- Shaft of a servo motor with brake and encoder. Distances in mm from the output tip:
- Driven part: 14 h6, 0 to 25; key 5 x 5 x 20 centred at 12; M4 thread 10 deep
- Oil seal for 18 mm: 32 to 38
- Front bearing, 20 bore, fixed both ways: 41.5 to 53.5
- Magnet core, 22 bore, with an end ring each side, 21.98 bore: 58.5 to 97.5
- Brake hub, 19 bore: 146.3 to 153.3; key 6 x 6 x 10 centred at 148
- Sliding rear bearing, 15 bore: 154 to 165
- Lip seal for 12 mm: 170 to 173
- Encoder hub, 8 bore: 174.4 to 178, clamped on the shaft's end and clear of the shoulder before it; central M3, 8 deep
- Loads: 490 N radial at the tip, 98 N axial, 5.88 N m driving, 7.2 N m from the brake; 3000 rpm
- 12,000 a year

Bearings, core, rings and hubs are pressed on from one end or the other, so the diameters step down both ways from a 25 mm collar. The collar is 5 mm wide: the front bearing stops on one side of it and the core's end ring on the other. A groove before the bearing takes a retaining ring, which fixes the shaft both ways.

It is turned from C45 bar. All seats are ground between centres in one holding, so that the encoder runs true to the bearings. Threaded holes with plain mouths would give the centres no cones to sit in, so each has a 60° centre to DIN 332 form D, 6.7 mm wide at the M4 and 5.3 mm at the M3. The threads begin behind the cones, 3.2 and 2.6 mm in. Round the M3's centre a flat ring 1 mm wide is left, on which the encoder hub is clamped. The hub is pressed home with a sleeve before its M3 x 8 screw goes in. The screw then reaches 6 mm into the shaft and holds in 3.4 mm of thread; with the hub only started on its seat, 3 mm short, it would catch less than one turn and couldn't draw the hub on. The seats are 0.04 mm over for the core, 0.03 for the brake hub, 0.02 for the encoder hub and 0.01 for the bearings.

The highest bending stress is at the inner end of the output keyway: 490 N × 22 mm / about 200 mm³ = 54 MPa. Tripled for the keyway's sharp edges it is still below the fatigue limit of about 250 MPa. The keyways are 3 and 3.5 mm deep.

The model, in FreeCAD:

```python
"""Shaft. z runs from the output tip, at z = -37, toward the encoder; z = 0 is the motor's mounting face."""

import FreeCAD as App
import Part
from FreeCAD import Vector

edge_break = 0.3  # at the mouths of reamed and chamfered holes, of which the shaft has none
pilot_h = 5
front_bearing, front_bearing_z = (20, 42, 12), 4.5
rear_bearing, rear_bearing_z = (15, 35, 11), 117
oil_seal, dust_seal = (18, 30, 6), (12, 19, 3)  # both lips look forward: one to the machine's oil, the other to the rear bearing and the brake
clip_groove_w = 1.3
clip_depth = 0.5
tip_z, end_d, end_length = -37, 14, 25
key, key_z, keyway_depth, key_grip = (5, 20), -25, 3, 0.02
collar_d, core_seat_d, core_fit, seat_fit = 25, 22, 0.04, 0.01
hub_seat_d, encoder_seat_d, encoder_seat_z, tail_z = 19, 8, 137, 141
brake_key, brake_key_z, brake_keyway_depth = (6, 10), 111, 3.5
stack_z, sheet_t, sheets = 25, 0.5, 64
stack = sheets * sheet_t
balance_t = 3.5
brake_hub_z = 109.3
hub_fit = 0.03
encoder_fit = 0.02
stack_end = stack_z + stack
front_bearing_end = front_bearing_z + front_bearing[2]
rear_bearing_end = rear_bearing_z + rear_bearing[2]
pitch_of = {2.5: 0.45, 3: 0.5, 4: 0.7}
back = (0, 0, 1)
forward = (0, 0, -1)


def holes(places, z, way, d, depth, kind="drill"):
    return [((x, y, z), way, d, depth, kind) for x, y in places]


shaft_holes = holes([(0, 0)], tip_z, back, 4, 10, "tap") + holes([(0, 0)], tail_z, forward, 3, 8, "tap")


def pilot_hole(d, depth, kind):
    """The drill's diameter and depth under a tap or reamer."""
    if kind == "tap":
        return round(d - pitch_of[d], 2), depth + 2 * pitch_of[d]
    if kind == "ream":
        return round(d - 0.2, 1), depth + 0.6
    return d, depth


def drilled(table):
    """The room that a table of holes takes, with the drills' points."""
    room = []
    for mouth, way, d, depth, kind in table:
        core, deep = pilot_hole(d, depth, kind)
        point = 0 if kind == "flat" else 0.3 * core
        steps = [(d / 2, depth), (core / 2, depth)] if core < d else []
        entry = [(d / 2 + edge_break, 0), (d / 2, edge_break)] if kind in ("ream", "chamfer") else [(d / 2, 0)]
        face = section([(0, 0), *entry, *steps, (core / 2, deep), (0, deep + point)])
        hole = face.revolve(Vector(0, 0, 0), Vector(0, 0, 1), 360)
        hole.Placement = App.Placement(Vector(*mouth), App.Rotation(Vector(0, 0, 1), Vector(*way)))
        room.append(hole)
    return room


def section(points):
    """Half a section through the axis, to be revolved."""
    corners = [Vector(r, 0, z) for r, z in points]
    return Part.Face(Part.makePolygon(corners + corners[:1]))


seal_end = oil_seal[2] - pilot_h
track_r_seal, front_r, rear_r = oil_seal[0] / 2, (front_bearing[0] + seat_fit) / 2, (rear_bearing[0] + seat_fit) / 2
core_r, hub_seat_r, stub_r = (core_seat_d + core_fit) / 2, (hub_seat_d + hub_fit) / 2, (encoder_seat_d + encoder_fit) / 2
end_r, shoulder_z, collar_end_z, core_seat_end = (end_d - 0.006) / 2, tip_z + end_length, stack_z - balance_t, stack_end + balance_t + 1
shaft_front = [(end_r - 0.5, tip_z), (end_r, tip_z + 0.5), (end_r, shoulder_z), (track_r_seal - 0.6, shoulder_z), (track_r_seal, shoulder_z + 2), (track_r_seal, seal_end + 0.4),
               (front_r - 0.3, seal_end + 0.4), (front_r, seal_end + 0.7), (front_r, front_bearing_end), (collar_d / 2, front_bearing_end)]
shaft_rear = [(stub_r - 0.3, tail_z), (stub_r, tail_z - 0.3), (stub_r, encoder_seat_z), (dust_seal[0] / 2 - 0.3, encoder_seat_z), (dust_seal[0] / 2, encoder_seat_z - 0.8),
              (dust_seal[0] / 2, rear_bearing_end + 0.6), (rear_r - 0.3, rear_bearing_end + 0.6), (rear_r, rear_bearing_end), (rear_r, rear_bearing_z),
              (hub_seat_r - 0.3, rear_bearing_z), (hub_seat_r, rear_bearing_z - 0.5), (hub_seat_r, brake_hub_z), (core_r - 0.3, brake_hub_z), (core_r - 0.3, core_seat_end + 1),
              (core_r, core_seat_end), (core_r, collar_end_z), (collar_d / 2, collar_end_z)]
clip_groove_r, clip_groove_z = front_bearing[0] / 2 - clip_depth, front_bearing_z - clip_groove_w
keyways = [(*key, key_z, end_d / 2 - keyway_depth), (*brake_key, brake_key_z, hub_seat_d / 2 - brake_keyway_depth)]


def keyway(wide, long, z, floor):
    """The room of a round-ended keyway, from its floor outward along y."""
    r = (wide - key_grip) / 2
    low, high = z - long / 2 + r, z + long / 2 - r
    a, b = Vector(-r, floor, low), Vector(-r, floor, high)
    c, d = Vector(r, floor, high), Vector(r, floor, low)
    outline = Part.Wire([
        Part.LineSegment(a, b).toShape(),
        Part.Arc(b, Vector(0, floor, high + r), c).toShape(),
        Part.LineSegment(c, d).toShape(),
        Part.Arc(d, Vector(0, floor, low - r), a).toShape(),
    ])
    return Part.Face(outline).extrude(Vector(0, wide, 0))


tip_centre, tail_centre = (6.7, 4.3, 3.2), (5.3, 3.2, 2.6)  # DIN 332 form D for M4 and M3: mouth, relief, depth to the thread


def centre(z, way, mouth, relief, depth):
    """A 60 degree centre for grinding, in the end face at z, from its floor to its mouth."""
    r, cone = relief / 2, (mouth - relief) / 2 * 3 ** 0.5
    return [(0, z + way * depth), (r, z + way * depth), (r, z + way * cone), (mouth / 2, z)]


profile = section([*centre(tip_z, 1, *tip_centre), *shaft_front, *shaft_rear[::-1], *centre(tail_z, -1, *tail_centre)[::-1]])
shaft = profile.revolve(Vector(0, 0, 0), Vector(0, 0, 1), 360)
clip_groove = section([(clip_groove_r, clip_groove_z), (front_r + 1, clip_groove_z), (front_r + 1, front_bearing_z), (clip_groove_r, front_bearing_z)])
shaft = shaft.cut(clip_groove.revolve(Vector(0, 0, 0), Vector(0, 0, 1), 360))
for wide, long, z, floor in keyways:
    shaft = shaft.cut(keyway(wide, long, z, floor))
for hole in drilled(shaft_holes):
    shaft = shaft.cut(hole)

result = shaft
Part.show(result)
```
